- This part joins a servo motor and a reducer to a robot's elbow housing, all on one axis. 100 a year.
- Datum: the reducer's mounting face. The reducer is 160 across, with a spigot 100 in diameter and 4 long, and twelve M6 screws on a 144 circle.
- The housing's ring faces it 13 behind the datum. It has a 120 bore, 20 deep, and twelve matching M6 threads.
- The motor's face lies 33 behind the datum: pilot 80 x 3, four M6 screws on a 100 circle, put in from the motor's side.
- The motor shaft and the reducer's input meet inside.
- Peak torque between reducer and housing is 800 N m.
- The space is greased. Both neighbours bring O-rings that need a flat face, and old grease must be able to leave at the bottom.

Three round fits have to share one axis, which makes this a turned part. I take 6061-T6 hollow bar, since it rides on a moving elbow.

A 160 flange, 13 thick, is clamped between reducer and ring. Behind it a 119.96 spigot, 20 long, centres in the housing. The bore is 100 for the reducer and 80 for the motor, so a 20 mm wall remains round the motor end. The four M6 threads sit in the middle of that wall, 12 deep.

The reducer's twelve screws pass through the flange into the ring and clamp all three pieces. With 9 kN each and a friction of 0.12, they hold 12 × 9,000 × 0.12 × 0.072 = 930 N m, above the 800 needed.

An M8 port enters the flange's rim between two screw holes and opens into the bore. It points down and drains old grease; a plug closes it.

The part in CadQuery (millimetres):

```python
"""Motor adapter. Z runs along the axis toward the reducer, whose mounting face is at Z = 105; the ring's face is at 92 and the motor's at 72. +Y points down."""

import cadquery as cq

PITCH = {6: 1, 8: 1.25}
CLEAR = {6: 6.6}
LEAD_IN = 0.5
PLAY = 0.04  # off a pilot

# J3's motor
MOTOR_PILOT = 80
MOTOR_CIRCLE = 100

# J3's reducer
REDUCER_OUTSIDE = 160
REDUCER_SPIGOT = 100
REDUCER_CIRCLE = 144

J3_CASE_Y = 105
RING_Y = (72, 92)
J3_MOTOR_Y = 72

motor_face = cq.Workplane("XY", origin=(0, 0, J3_MOTOR_Y))
ring_face = cq.Workplane("XY", origin=(0, 0, RING_Y[1]))
outlet_plane = cq.Workplane("XZ", origin=(0, REDUCER_OUTSIDE / 2, RING_Y[1] + 6))

flange = (
    ring_face
    .circle(REDUCER_OUTSIDE / 2)
    .circle(REDUCER_SPIGOT / 2)
    .extrude(J3_CASE_Y - RING_Y[1])
)

# with a lead-in at each end
adapter = (
    motor_face
    .circle((120 - PLAY) / 2)
    .circle(MOTOR_PILOT / 2)
    .extrude(RING_Y[1] - J3_MOTOR_Y)
    .union(flange)
    .faces("<Z or >Z").edges().chamfer(LEAD_IN)
)

# Screws into the reducer's case
adapter = (
    adapter.copyWorkplane(ring_face)
    .polarArray(REDUCER_CIRCLE / 2, 15, 360, 12)
    .circle(CLEAR[6] / 2)
    .cutBlind(J3_CASE_Y - RING_Y[1])
)

# Taps for the motor's screws
for d, depth in ((6, 12), (6 - PITCH[6], 12 + 2 * PITCH[6])):
    adapter = (
        adapter.copyWorkplane(motor_face)
        .polarArray(MOTOR_CIRCLE / 2, 45, 360, 4)
        .circle(d / 2)
        .cutBlind(depth)
    )

# Tapped outlet from between motor and reducer
for d, depth in ((8, 10), (8 - PITCH[8], 31)):
    adapter = adapter.copyWorkplane(outlet_plane).circle(d / 2).cutBlind(depth)

result = adapter
```
